- Long side wall of a welded flameproof hull for a tracked robot; 200 a year.
- Datum: middle of the lower edge, x to the rear, y up.
- It stands on the hull floor, 1,000 mm long, and ends under a rim 324.6 mm higher.
- Cross walls meet its inner face at both ends and at x = 0. Ribs 9.5 mm thick meet it at x = ±180 and ±320.
- A drive ring of 150 mm outside diameter passes through at (405, 185) and is welded in.
- Five track frame bosses of 50 mm are welded outside at (−445, 42), (257, 42), (−95, 91), (−455, 230) and (215, 230).
- A tow lug is welded to the rear edge.
- Load: 7.5 bar from an explosion inside. Track pull peaks at 2.2 kN.
- Outdoors, hosed down, painted.

The explosion settles the thickness. The widest free strip lies between a rib and the middle wall: 171 mm. Held at both edges, a 7.94 mm plate sees 0.75 × 171² / (2 × 7.94²) = 174 MPa, about half the yield of S355, which also welds well.

The piece is a flat rectangle, 1,000 × 324.6 mm, laser-cut in one pass. It has one hole, 150.3 mm across, so the drive ring slips in with 0.3 mm on the diameter before welding. The hole fits between the last rib, 5 mm away, and the rear cross wall, 12 mm away, so neither has to be notched.

The bosses need no holes, as they are welded to the face; every hole saved is one flame path less to prove. With nothing bent or countersunk, the same blank serves left and right.

The model, in CadQuery:

```python
"""Hull side."""

import cadquery as cq

WALL = 7.94
SEAM = 0.3  # on the diameter, between the drive ring and its hole
GROUND = 147
HULL_FRONT = -375
BAY = 500
RIM_Z = 500
RIM_T = 20.5
DRIVE_Y = 530
DRIVE_Z = 340
RING_D = 150
FLOOR_Z = GROUND + WALL
WALL_TOP = RIM_Z - RIM_T
HULL_MID = HULL_FRONT + BAY
WALL_H = WALL_TOP - FLOOR_Z

side = (
    cq.Workplane("XY")
    .box(2 * BAY, WALL_H, WALL, centered=(True, False, True))
    .faces(">Z")
    .workplane(origin=(0, 0, 0))
    .pushPoints([(DRIVE_Y - HULL_MID, DRIVE_Z - FLOOR_Z)])
    .hole(RING_D + SEAM)
)

result = side
```
